This is the lower housing of a small wheel turret that swivels endlessly under a cat toy. Heights are from the floor, on the swivel axis. It turns in a round opening, 22.2 mm wide, that runs from height 1.5 to 12.5. It carries a 1.5 x 18 mm steel axle along x at height 6, turning at 540 rpm, with 12 x 2.5 mm wheels centred at x = ±5.75 and 3.4 mm hubs ending at ±7.3. A cap closes it at height 13. The cap has an 18.9 mm spigot, 1.4 mm deep, and two hooks 3 mm wide at ±y, whose barbs reach 9.9 mm from the axis with their upper faces at 6.3. The cap keeps the axle down and takes any tread, so this part sees little more than the tyres' grip, about 0.15 N. Hair is everywhere. Our moulds have no slides; we need 200,000 a year.

The drum locates the axle, takes the cap's hooks and keeps most hair out. I mould it in acetal, which runs on the steel axle without bushes.

It is 21 mm across at the top and 20.8 at the bottom, which leaves at least 0.6 mm to the opening. The 1 mm wall leaves a 19 mm bore, just wider than the 18.4 mm that the wheels' corners sweep.

Two saddles hold the axle in 1.6 mm slots, open upward so that it drops in. Their outer ends are closed. Their inner faces leave the hubs 0.125 mm each side.

Under the wheels the 0.9 mm floor has two slots, 3.3 x 10.6 mm, with 0.4 mm beside each wheel.

The hooks catch in windows 3.6 mm wide whose upper edge is at 6.5, 0.2 mm above the barbs. The windows run down through the floor, so steel rising through it forms them and no slide is needed. They also leave hair a way in, as do the gaps beside the wheels.

CAD program (build123d, mm):

```python
"""Turret drum."""

import math
from build123d import *

DRAFT = 1
ROOT_R = 0.3
CLEARANCE = 1.5
SHAFT_D = 1.5
FIT = 0.1
END_FLOAT = 0.25  # the axle has half of it each way
WHEEL_D, WHEEL_W, DRIVE_TRACK, WHEEL_GAP = 12, 2.5, 11.5, 0.4
WHEEL_X = DRIVE_TRACK / 2
AXLE_Z, AXLE_L = WHEEL_D / 2, 18
HUB_D = 3.4
HUB_OUT = 7.3
DRUM_D, DRUM_T, DRUM_FLOOR_Z, DRUM_Z = 21, 1, CLEARANCE + 0.9, 13
SADDLE_W = 3.6
SADDLE_Z = 9
SADDLE_X = HUB_OUT + END_FLOAT / 2 + (SADDLE_Z - AXLE_Z + HUB_D / 2) * math.tan(math.radians(DRAFT / 2))  # at the top: its face leans in toward the hub's lower edge
HOOK_W = 3
HOOK_Z = 6.5
DRUM_BORE = DRUM_D - 2 * DRUM_T
HOOK_Y = DRUM_BORE / 2 - 0.25  # the outer face of the cap's hooks


def block(x0, x1, y0, y1, z0, z1):
    return Solid.make_box(abs(x1 - x0), abs(y1 - y0), abs(z1 - z0), Plane((min(x0, x1), min(y0, y1), min(z0, z1))))


SLOPE = math.tan(math.radians(DRAFT))


def post(at, d, z0, z1, draft=DRAFT):
    """A round boss or core pin, d across at its tip z1, that widens toward its root z0."""
    length = abs(z1 - z0)
    plane = Plane((*at, z0), x_dir=(1, 0, 0), z_dir=(0, 0, z1 - z0))
    return Solid.make_cone(d / 2 + length * math.tan(math.radians(draft)), d / 2, length, plane) if draft else Solid.make_cylinder(d / 2, length, plane)


def rib(x0, x1, y0, y1, z0, z1, draft=DRAFT / 2):
    """A rib of that plan at its tip z1, that widens toward its root z0."""
    grow = abs(z1 - z0) * math.tan(math.radians(draft))
    (x0, x1), (y0, y1) = sorted((x0, x1)), sorted((y0, y1))
    plan = lambda z, g: Wire.make_polygon([(x0 - g, y0 - g, z), (x1 + g, y0 - g, z), (x1 + g, y1 + g, z), (x0 - g, y1 + g, z)])
    return Solid.make_loft([plan(z0, grow), plan(z1, 0)], ruled=True)


def rod(start, way, d, length):
    return Solid.make_cylinder(d / 2, length, Plane(start, z_dir=way))


def lead_in(at, d, z, way):
    """The chamfer at the mouth of a bore that runs from z in that direction along the upright."""
    return Solid.make_cone(d / 2 + 0.3, d / 2 - 0.1, 0.4, Plane((*at, z), z_dir=(0, 0, way)))


def rounds_at(part, z, radius):
    """The circular edges of a piece about the upright, at height z and within that radius."""
    return part.edges().filter_by(GeomType.CIRCLE).filter_by(lambda e: abs(e.arc_center.Z - z) < 0.01 and e.is_closed and e.radius < radius)


def hook_windows():
    return [rib(-HOOK_W / 2 - 0.3, HOOK_W / 2 + 0.3, side * (HOOK_Y - 0.1), side * DRUM_D, CLEARANCE, HOOK_Z) for side in (1, -1)]


floor, seat = DRUM_FLOOR_Z, SHAFT_D + FIT
with BuildPart() as drum:
    add(post((0, 0), DRUM_D - (DRUM_Z - CLEARANCE) * SLOPE, DRUM_Z, CLEARANCE, DRAFT / 2))
    chamfer(drum.edges().sort_by(Axis.Z)[0], 0.4)
    add(post((0, 0), DRUM_BORE - (DRUM_Z - floor) * SLOPE, DRUM_Z, floor, DRAFT / 2), mode=Mode.SUBTRACT)
    fillet(rounds_at(drum, floor, DRUM_D), ROOT_R)
    for side in (1, -1):
        add(rib(side * SADDLE_X, side * (DRUM_BORE / 2 + 0.3), -SADDLE_W / 2, SADDLE_W / 2, floor, SADDLE_Z))
        end = side * (AXLE_L / 2 + 0.2)
        add([rib(0, end, -seat / 2, seat / 2, DRUM_Z, AXLE_Z), rod((0, 0, AXLE_Z), (side, 0, 0), seat, abs(end))], mode=Mode.SUBTRACT)
        half = math.sqrt((WHEEL_D / 2 + WHEEL_GAP) ** 2 - (AXLE_Z - floor) ** 2)
        add(block(side * (WHEEL_X - WHEEL_W / 2 - WHEEL_GAP), side * (SADDLE_X - (SADDLE_Z - floor) * SLOPE / 2), -half, half, CLEARANCE, floor), mode=Mode.SUBTRACT)
    add(hook_windows(), mode=Mode.SUBTRACT)
    add(lead_in((0, 0), DRUM_BORE - 0.1, DRUM_Z, -1), mode=Mode.SUBTRACT)

result = drum.part
```
